- Carries a prosthetic knee's axle, its damper and the leg below. 300 a year.
- Datum: knee axis; x forward, z up, in mm.
- Knee: 12 mm axle, 60 long, at (0, 0), held by M8 countersunk screws; the head is 48 wide over its washers.
- Damper: 10 mm pin at (−23, −135), M6 countersunk screws; its foot is 40.9 wide, its cylinder 40 in diameter, swinging 11°. It pushes with up to 9.8 kN.
- Straight stop: the head's nose, underside at z 12, x 20 to 32, on a 5 mm rubber block. Once that has given by 2°, the head's shoulders, 66 wide, land flat on the cheeks' sloping top edges.
- Bend stop: two 2 mm pads, 17 to 29 from the axis, on a ray 33° behind straight down.
- Below: a 41 mm round seat at z −155, centred on x −16, with a 10 mm spigot and four M6 on 22 × 15. It brings 197 N m from the toe, 82 from the heel.
- A front cover takes four M3 screws.
- Room: 80 wide, 100 deep. Sweat, rain, kneeling.

Both pivots, both stops and the lower seat must stay true to each other, so I mill them from one block of 7075-T6 and anodise it. It comes out 68 mm wide and 88 deep.

The cheeks are 9.85 mm thick at the axle. The axle bears on 5.45 mm of that, so the pressure is 4,900 / (12 × 5.45) = 75 MPa. They taper below, where less is needed, and two windows in each leave a slanted rib. Lower down the gap closes from 48.3 to 41.2 mm, which brings the lugs up to the damper's foot and keeps its pin short.

A bridge, 14 mm deep and 19 high, ties the cheeks together under the straight stop. An 8 mm floor takes the four screws; the round seat overhangs its back edge by about 5 mm. Horns at the back of the cheeks carry the bend pads. The main inside corners have 6.2 mm radii, tightened to 3.2 under the damper's foot.

The model, in FreeCAD:

```python
"""Shin frame."""

import math
import FreeCAD as App
import Part
from FreeCAD import Vector

KNEE_X = 16
TRUNNION = (-23, -135)  # lower damper pivot, from the knee axis
FLEXION = 120
COARSE = {3: 0.5, 4: 0.7, 5: 0.8, 6: 1, 8: 1.25, 10: 1.5}  # ISO metric pitches
CLEAR = {3: 3.4, 5: 5.5, 6: 6.6, 10: 10.5}  # clearance holes
SUNK = {d: 2.24 * d for d in COARSE}  # countersinks for ISO 10642
STOP_ANGLE = 117
AXLE_D = 12
AXLE_SCREW = 8
FRAME_W, FRAME_BOTTOM = 68, -155
GAP, LUG_GAP, LUG_Z = 48.3, 41.2, (-122, -108)  # between the cheeks, and lower down between the lugs
FRAME_FRONT = [(15, 29, 3), (37, 9, 30), (43.5, -14, 80), (44, -80, 220), (20, -147, 14), (9, FRAME_BOTTOM, 14)]
FRAME_BACK = [(-34, FRAME_BOTTOM, 3.2), (-45, -128, 4), (-23, -106, 70), (-8, -68, 80), (-9, -39, 20)]
FRAME_BOSS = [(-16, -6.5, 9), (-12, 9, 13)]
HORN_FROM, HORN_TO = 14, 30  # seat of the flexion pad, along the stop's ray
UPPER_WINDOW = [(22, -14, 5), (7, -28, 3.2), (33, -86, 3.2), (35.5, -27, 8)]
LOWER_WINDOW = [(3, -48, 3.2), (-1, -82, 60), (-17, -117, 5), (-3, -133, 8), (13, -132, 6), (26, -92, 8)]
RIB_RECESS, RIB_Y = [(10, -24, 3.2), (0, -34, 3.2), (1, -62, 8), (23, -100, 3.2), (33.5, -72, 8)], 29.5
CREASE, CREASE_ANGLE = (-14, -27), 28  # lower edge of the flat pad round the axle
TAPER = [(0, FRAME_W / 2, 0), (6, 32.5, 25), (140, 29.5, 0)]  # half width, by distance below the crease
BEVEL = [(5, 42, 0), (45, 3, 45), (45, -84, 230), (10, -170, 0)]  # where the front bevel leaves the edge
BEVEL_Y, BEVEL_ANGLE = 27.3, 24
BRIDGE_X, BRIDGE_Z = (19, 33), (-12, 7)
BASE_T, SILL_X, SILL_Z = 8, (3, 10), -136
ROOT_R, LUG_ROOT_R, LUG_ROOT_X = 6.2, 3.2, -11  # inside corners between the cheeks; tighter under the damper's bushes
BASE_SCREW = 6
BASE_SCREWS = (22, 15)
PILOT_D = 10
PIVOT_D = 10
PIVOT_SCREW = 6
PIVOT_SEAT_D, PIVOT_SEAT_Y = 14, 29.5
PAD = (12, 8.4, 2)
COVER_SCREWS = [(BRIDGE_X[1], -4), (SILL_X[1], -142)]
COVER_SCREW_Y = 12
SIDE = App.Placement(Vector(0, 0, 0), App.Rotation(Vector(1, 0, 0), 90))  # seen from the outer side
FRONT = App.Placement(Vector(0, 0, 0), App.Rotation(Vector(1, 1, 1), 120))  # x along y, y along z


def polar(r, degrees):
    return r * math.cos(math.radians(degrees)), r * math.sin(math.radians(degrees))


def outline(corners, plane):
    """A face through corners (x, y) or (x, y, fillet radius)."""
    points = [Vector(c[0], c[1], 0) for c in corners]
    bends = []
    for i, corner in enumerate(corners):
        point = points[i]
        radius = corner[2] if len(corner) > 2 else 0
        if radius:
            back = (points[i - 1] - point).normalize()
            ahead = (points[(i + 1) % len(points)] - point).normalize()
            half = back.getAngle(ahead) / 2
            run = radius / math.tan(half)
            inward = (back + ahead).normalize()
            bend = [point + back * run, point + inward * (radius / math.sin(half) - radius), point + ahead * run]
        else:
            bend = [point]
        bends.append([plane.multVec(p) for p in bend])
    edges = []
    for bend, following in zip(bends, bends[1:] + bends[:1]):
        if len(bend) == 3:
            edges.append(Part.Arc(*bend).toShape())
        edges.append(Part.LineSegment(bend[-1], following[0]).toShape())
    return Part.Face(Part.Wire(edges))


def core_d(d):
    """The tapping drill."""
    return round(d - COARSE[d] + 0.01, 1)


def tapped(d, depth, drilled, at, way):
    """The room of a blind tapped hole that goes that way."""
    return Part.makeCylinder(d / 2, depth, at, way).fuse(Part.makeCylinder(core_d(d) / 2, drilled, at, way))


def countersunk(d, sunk_d, depth, at, way):
    """The room of a hole with a 90 degree countersink that goes that way."""
    sink = Part.makeCone(sunk_d / 2, d / 2, (sunk_d - d) / 2, at, way)
    return Part.makeCylinder(d / 2, depth, at, way).fuse(sink)


STOP = App.Rotation(Vector(0, 1, 0), -(STOP_ANGLE + FLEXION))  # x along the stop's ray at full flexion, z into the horn
COLUMN_X = -KNEE_X  # the pylon's axis, from the knee's


def frame_sketch():
    horn, notch = [STOP.multVec(Vector(r, 0, PAD[2])) for r in (HORN_TO, HORN_FROM)]
    return outline([*FRAME_FRONT, *FRAME_BACK, (horn.x, horn.z, 2), (notch.x, notch.z, 3.2), *FRAME_BOSS], SIDE)


def channel(bottom, top, start, length, radius=ROOT_R):
    """The room between the cheeks, along x from start."""
    lug, gap = LUG_GAP / 2, GAP / 2
    half = [(lug, bottom, radius), (lug, LUG_Z[0], 10), (gap, LUG_Z[1], 10), (gap, top, radius)]
    face = outline(half + [(-y, z, r) for y, z, r in half[::-1]], FRONT)
    return face.translated(Vector(start, 0, 0)).extrude(Vector(length, 0, 0))


def over_bridge():
    face = outline([(-GAP / 2, BRIDGE_Z[1], ROOT_R), (GAP / 2, BRIDGE_Z[1], ROOT_R), (GAP / 2, 50), (-GAP / 2, 50)], FRONT)
    return face.translated(Vector(-100, 0, 0)).extrude(Vector(200, 0, 0))


def cheek_sculpture():
    """What is taken off the outer cheek: its taper below the crease, and the bevel along its front."""
    down_x, down_z = polar(1, CREASE_ANGLE - 90)
    along_x, along_z = polar(1, CREASE_ANGLE)
    along = Vector(along_x, 0, along_z)
    across = App.Placement(Vector(CREASE[0], 0, CREASE[1]),
                           App.Rotation(Vector(down_x, 0, down_z), Vector(0, 1, 0), along, "ZXY"))
    slope = [(s, -y, r) for s, y, r in TAPER]
    taper = outline([*slope, (TAPER[-1][0], -FRAME_W), (0, -FRAME_W)], across)
    taper = taper.translated(along * -150).extrude(along * 300)
    run, rise = polar(1, BEVEL_ANGLE)
    bevel = outline([*BEVEL, (90, BEVEL[-1][1]), (90, BEVEL[0][1])], SIDE)
    bevel = bevel.translated(Vector(10 * run, 10 * rise - BEVEL_Y, 0)).extrude(Vector(-32 * run, -32 * rise, 0))
    return [taper, bevel]


def base_holes():
    return [(COLUMN_X + sx * BASE_SCREWS[0] / 2, sy * BASE_SCREWS[1] / 2) for sx in (1, -1) for sy in (1, -1)]


COVER_TAPPED, COVER_DRILLED = 7, 9

cheek = frame_sketch().extrude(Vector(0, -FRAME_W / 2, 0))
rooms = cheek_sculpture()
rooms.append(outline(RIB_RECESS, SIDE).translated(Vector(0, -RIB_Y, 0)).extrude(Vector(0, -10, 0)))
for window in (UPPER_WINDOW, LOWER_WINDOW):
    rooms.append(outline(window, SIDE).translated(Vector(0, -FRAME_W, 0)).extrude(Vector(0, 2 * FRAME_W, 0)))
inward = Vector(0, 1, 0)
rooms.append(countersunk(AXLE_D, SUNK[AXLE_SCREW], FRAME_W / 2, Vector(0, -FRAME_W / 2, 0), inward))
pivot = Vector(TRUNNION[0], -PIVOT_SEAT_Y, TRUNNION[1])
rooms.append(Part.makeCylinder(PIVOT_SEAT_D / 2, 5, pivot, Vector(0, -1, 0)))
rooms.append(countersunk(PIVOT_D, SUNK[PIVOT_SCREW], PIVOT_SEAT_Y, pivot, inward))
for room in rooms:
    cheek = cheek.cut(room)

frame = cheek.fuse(cheek.mirror(Vector(0, 0, 0), Vector(0, 1, 0))).removeSplitter()
rooms = [
    channel(SILL_Z, BRIDGE_Z[0], -100, 200),
    over_bridge(),
    channel(FRAME_BOTTOM + BASE_T, 50, SILL_X[0], -100),  # behind the sill
    channel(FRAME_BOTTOM + BASE_T, 50, LUG_ROOT_X, -100, radius=LUG_ROOT_R),
    channel(SILL_Z, 50, BRIDGE_X[0], -100),  # behind the bridge
    channel(SILL_Z, 50, BRIDGE_X[1], 100),  # seats of the shin cover
    channel(FRAME_BOTTOM - 20, BRIDGE_Z[0], SILL_X[1], 100),
    Part.makeCylinder(PILOT_D / 2, BASE_T + 2, Vector(COLUMN_X, 0, FRAME_BOTTOM - 1)),
]
for x, y in base_holes():
    rooms.append(countersunk(CLEAR[BASE_SCREW], SUNK[BASE_SCREW], BASE_T + 1,
                             Vector(x, y, FRAME_BOTTOM + BASE_T), Vector(0, 0, -1)))
(bridge_x, bridge_z), (sill_x, sill_z) = COVER_SCREWS
for y in (COVER_SCREW_Y, -COVER_SCREW_Y):
    rooms.append(tapped(3, COVER_TAPPED, COVER_DRILLED, Vector(bridge_x, y, bridge_z), Vector(-1, 0, 0)))
    rooms.append(Part.makeCylinder(3 / 2, SILL_X[1] - SILL_X[0], Vector(sill_x, y, sill_z), Vector(-1, 0, 0)))
for room in rooms:
    frame = frame.cut(room)

result = frame.removeSplitter()
Part.show(result)
```
